A robot raises a load plate by 51 mm on four upright lead screws. Between each screw's bronze nut and the plate stands one pushing member, the part wanted here.

Datum: the gearbox cover's upper face, with the plate fully lowered.
- Plate underside at 134 mm. The plate is 8 mm thick and takes an M8 countersunk screw on the axis.
- Nut: 30 mm in diameter, from 1 to 37 mm. It must be free to shift 0.5 mm sideways, but not to turn or drop out. It has two opposite slots, 4 mm deep and 7 × 5.2 mm, centred at 18 mm.
- Screw: 18 mm in diameter, its top at 88 mm.
- The cover has a 32 mm hole round the screw. The part lands on its rim as the lower stop.
- It slides through 44 mm holes, and a rubber mat wipes its outside.
- Load 1,000 N down; nut torque 2 N·m.
- 3,200 a year.

The part is a capped tube that pushes on the plate, surrounds the screw and lets the nut float. It is turned from 6061-T6 from both ends, 40 mm in diameter and 134 mm long. Black anodising gives the rubber mat a hard surface to wipe.

From below, a 31 mm counterbore runs 37 mm deep. It gives the 30 mm nut its 0.5 mm of float, and its shoulder takes the thrust. A 20 mm bore goes on to 92 mm and clears the screw's top by 4 mm. The solid end above it has an M8 thread, 20 mm deep.

Two M5 threads at 18 mm go through the 4.5 mm wall. The tips of their screws reach into the nut's slots, where they stop it from turning and dropping. At 2 N·m each tip takes roughly 75 N.

The nut presses on the shoulder over a ring of 30 by 20 mm, or about 390 mm², so 1,000 N makes less than 3 MPa. The lower end still covers the rim of the 32 mm hole and serves as the stop.

The model, in CadQuery:

```python
"""Nut sleeve."""

import cadquery as cq

PITCH = {3: 0.5, 4: 0.7, 5: 0.8, 6: 1, 8: 1.25, 10: 1.5}
CORE = {3: 2.5, 4: 3.3, 5: 4.2, 6: 5, 8: 6.8, 10: 8.5}
LEAD_IN = 0.5
SKIRT_Z = 78
FLOOR_T = 4
FLOOR_TOP = SKIRT_Z + FLOOR_T
RIB = (12, 25)
BRIDGE_TOP = FLOOR_TOP + RIB[1]
LIFT_BASE = (206, 370, 20)
LIFT_BASE_TOP = BRIDGE_TOP + LIFT_BASE[2]
COVER_POST = (12, 22)
COVER_T = 5
COVER_Z = LIFT_BASE_TOP + COVER_POST[1]
COVER_TOP = COVER_Z + COVER_T
NUT = (30, 36)
NUT_FLOAT = 0.5
SLEEVE_D, SLEEVE_BORE, SLEEVE_SET_Z = 40, (20, 92), 18
LIFT_Z = 288


def blind_threads(face, size, depth):
    """Tapped to depth, and drilled three pitches deeper."""
    tapped = face.workplane().hole(size, depth)
    return tapped.faces(">Z").workplane().hole(CORE[size], depth + 3 * PITCH[size])


SLEEVE_LENGTH, SLEEVE_SEAT_D, SLEEVE_THREAD = LIFT_Z - COVER_TOP, NUT[0] + 2 * NUT_FLOAT, (8, 20)

sleeve = (
    cq.Workplane("XY")
    .circle(SLEEVE_D / 2)
    .extrude(SLEEVE_LENGTH)
    .edges("%CIRCLE")
    .chamfer(LEAD_IN)
    .faces("<Z")
    .workplane()
    .cboreHole(SLEEVE_BORE[0], SLEEVE_SEAT_D, NUT[1] + 1, SLEEVE_BORE[1])
    .faces("<Z")
    .edges(cq.selectors.RadiusNthSelector(0))
    .chamfer(LEAD_IN)
)
sleeve = blind_threads(sleeve.faces(">Z"), *SLEEVE_THREAD)

set_holes = (
    cq.Workplane("YZ", origin=(0, 0, SLEEVE_SET_Z))
    .circle(5 / 2)
    .extrude(SLEEVE_D, both=True)
)
sleeve = sleeve.cut(set_holes)

result = sleeve
```
